This part holds the pivot of a suspension arm over the steel bottom plate of a delivery robot; 600 a year are needed. Take the plate's surface as height zero and the middle of the part's footprint as origin, with y forward. The pivot is a 12 mm steel pin along x, at y = 6 and 91.65 mm up. The arm is 34 mm wide over its bush flanges, its underside is 68 mm up at the pivot and, from 15 mm behind it, curves down on a 40 mm radius; it swings 6 degrees each way. The plate offers four M6 clearance holes at x = ±20, y = ±13, and two 6 mm dowels at x = ±22. A cross beam lies against the plane y = 20, with M6 clearance holes at x = ±20, 24.65 and 42.65 mm up. There is room for 66 mm across. The pin brings up to 1,200 N vertically, and the tyre up to 150 N sideways at the floor, 130 mm below the pin.

Both pin holes must line up with each other and stand square to the dowels, so I mill a one-piece fork from 6061 bar and bore both cheeks in one pass. A bent or bolted bracket would leave that alignment to assembly.

The fork is 60 mm wide with a 34.3 mm gap, which gives the arm 0.3 mm of side play and leaves cheeks of 12.85 mm. The sideways force makes 150 x 0.13 = 19.5 N m, or 414 N on each cheek over their 47 mm spacing. With half the vertical load, about 1 kN bears on 12 x 12.85 mm: under 7 MPa.

The gap's floor is 57.65 mm up, so the arm clears its rear edge by 4.5 mm at full swing. One dowel enters a round hole. The other enters a slot 7 mm long, which sets the angle without fighting the dowels' spacing. The M6 threads are 16 mm deep.

The model, in CadQuery:

```python
"""Pivot block. Both cheeks are reamed in one pass, and two dowels, one in a hole and one in a slot, square the block on the bottom plate.

Here z = 0 is the floor and y = 0 the wheel's axle: the middle of the footprint, on the plate's surface, lies at (0, 90, 38.35)."""

import cadquery as cq

QUARTER = 6.35
DOWEL = (6, 14)
FLANGE_T = 1
PLATE_Z = 32
PLATE_TOP = PLATE_Z + QUARTER
FORK_TAP = 16
ARM_X = 150
ARM_W = 32
PIVOT_Y, PIVOT_Z, PIVOT_R = 96, 130, 14  # a pivot high and well forward keeps the robot's rear castors on the floor when it brakes
PIN_D = 12
FORK_W, FORK_L, FORK_GAP, FORK_FLOOR = 60, 40, ARM_W + 2 * FLANGE_T + 0.3, 96  # the pivot block
FORK_AT = (ARM_X, PIVOT_Y + PIVOT_R - FORK_L / 2)
FORK_SCREWS, FORK_DOWELS, FORK_DOWEL_DEEP, FORK_SLOT = (40, 26), 44, 10, (7, DOWEL[0] + 0.04)
BEAM_Z = 72
BEAM_SCREWS = (40, 18)

FORK_FACE = FORK_AT[1] + FORK_L / 2
back, top = FORK_FACE - FORK_L, PIVOT_Z + PIVOT_R

block = (
    cq.Workplane("YZ")
    .polyline([(back, PLATE_TOP), (FORK_FACE, PLATE_TOP), (FORK_FACE, top), (PIVOT_Y - PIVOT_R + 3, top), (back, FORK_FLOOR)])
    .close()
    .extrude(FORK_W / 2, both=True)
    .edges(cq.selectors.NearestToPointSelector((0, back, FORK_FLOOR)))
    .fillet(20)
    .edges("|X and >Z")
    .fillet(12)
    .edges("|X and <Z")
    .fillet(1)
)

pin = cq.Workplane("YZ", origin=(-FORK_W / 2, PIVOT_Y, PIVOT_Z)).circle(PIN_D / 2).extrude(FORK_W)
block = block.cut(pin).edges("%CIRCLE").filter(lambda e: e.IsClosed()).chamfer(0.4)

gap = cq.Workplane("XY", origin=(0, FORK_AT[1], FORK_FLOOR)).box(FORK_GAP, 2 * FORK_L, PIVOT_Z, centered=(True, True, False))

foot = cq.Workplane("XY", origin=(0, FORK_AT[1], PLATE_TOP))
fork_screws = foot.rarray(*FORK_SCREWS, 2, 2).circle(6 / 2).extrude(FORK_TAP)
dowel_hole = foot.center(-FORK_DOWELS / 2, 0).circle(DOWEL[0] / 2).extrude(FORK_DOWEL_DEEP)
dowel_slot = (
    cq.Workplane("XY", origin=(FORK_DOWELS / 2, FORK_AT[1], PLATE_TOP))
    .slot2D(*FORK_SLOT)
    .extrude(FORK_DOWEL_DEEP)
)

beam_screws = (
    cq.Workplane("XZ", origin=(0, FORK_FACE, BEAM_Z))
    .rarray(*BEAM_SCREWS, 2, 2)
    .circle(6 / 2)
    .extrude(FORK_TAP)
)

result = block.cut(gap).cut(fork_screws).cut(dowel_hole).cut(dowel_slot).cut(beam_screws)
```
